Four of these hang a drone's equipment tray 90 mm below its hub, at the corners of a 284 × 230 mm rectangle, between two flat 2 mm plates with 4.5 mm holes for M4 screws that are 8 mm long. Together they hold about 6 kg of equipment and a tether that pulls with up to 80 N, downward or sideways, in constant vibration and rain. The yearly need is 400.

Downward, each post sees about (60 + 80)/4 = 35 N, which is nothing for a metal bar. The sideways pull settles the diameter. With both ends held flat, each post bends with 20 N × 45 mm = 0.9 N m. In a 12 mm bar that is about 5 MPa.

The end faces matter more than the bar: 0.9 N m tries to tip the post on its edge, and the face's 5.7 mm radius turns that into about 160 N, well within the clamping force of an M4 screw. A thinner post would rock more easily.

So it is plain 6061 round bar, sawn, faced to 90 mm and tapped M4 at both ends. The threads are 9 mm deep and the screws reach 6 mm in, so they never bottom. Small 0.3 mm chamfers keep the faces flat on the plates, and anodising protects the outside.

CAD program (build123d, mm):

```python
"""Tray post."""

from build123d import *

PITCH = {2: 0.4, 2.5: 0.45, 3: 0.5, 4: 0.7, 5: 0.8, 6: 1, 8: 1.25, 12: 1.5, 16: 1.5}  # ISO metric threads
POST_L = 90
POST_D = 12
UP, DOWN = (Align.CENTER, Align.CENTER, Align.MIN), (Align.CENTER, Align.CENTER, Align.MAX)


def over(points, z):
    return [Pos(x, y, z) for x, y in points]


def under(points, z):
    return [Pos(x, y, z) * Rot(180, 0, 0) for x, y in points]


def drill(places, d, depth):
    with Locations(*places):
        Cylinder(d / 2, depth, align=DOWN, mode=Mode.SUBTRACT)


def core_d(d):
    return round(d - PITCH[d], 1)


def tap(places, d, depth):
    """Blind threads: the core hole runs two pitches further."""
    drill(places, d, depth)
    drill(places, core_d(d), depth + 2 * PITCH[d])


d = POST_D
length = POST_L

with BuildPart() as piece:
    Cylinder(d / 2, length, align=UP)
    chamfer(piece.edges().filter_by(GeomType.CIRCLE), 0.3)
    tap(over([(0, 0)], length) + under([(0, 0)], 0), 4, 9)

result = piece.part
```
